Under the front window of a wafer-cleaning bench, each of four tank bays needs a front board that carries the edge of the tank deck and keeps splashes off the machine's front. It fits between two PP bulkheads 790 mm apart, whose front edges are at y 55 mm and tops at z 790 (z above the floor, y from the machine's front); the deck starts at y 70 with its faces at z 735 and 750, and a bearer 15 mm wide and 80 mm deep meets the board's middle from behind, under the deck. A lining strip of the window rail rests along z 790. Two full tanks of about 50 kg each stand on the deck, and half of their weight, 500 N, may come on the middle of the board; acids and alkalis at up to 70 °C splash it. The yearly need is 48.

One upright board can do both jobs: below the deck it is a beam, above it a lip. I make it from 15 mm PP plate, routed to a plain rectangle of 790 × 135 mm. PP stands the splashes and can be welded to the bulkheads, deck and bearer.

The lower edge is at z 655, level with the underside of the bearer, so that the bearer's whole 80 mm end is welded to it. The upper edge is at z 790, where it meets the lining strip and stands 40 mm above the deck.

Standing on edge makes the board stiff. Taken as resting freely on the bulkheads, with 500 N in the middle, it sees 500 × 790 / 4 / (15 × 135² / 6) = 2.2 MPa. The welded ends and the deck lower that further. It has no holes, so nothing can leak forward through it.

The part in OpenSCAD (millimetres):

```openscad
// Fascia. Carries the front of the deck, and stands above it as a splash lip.

$fn = 96;

STATION = 400;
PLATE = 10;
THICK_PLATE = 15;
MODULE_W = 2 * STATION - PLATE;
SINK_Y = [55, 680];
DECK_Z = [735, 750];
SPLASH_Z = 790;
BEARER_H = 80;

translate([-MODULE_W / 2, SINK_Y[0], DECK_Z[0] - BEARER_H])
    cube([MODULE_W, THICK_PLATE, SPLASH_Z - DECK_Z[0] + BEARER_H]);
```
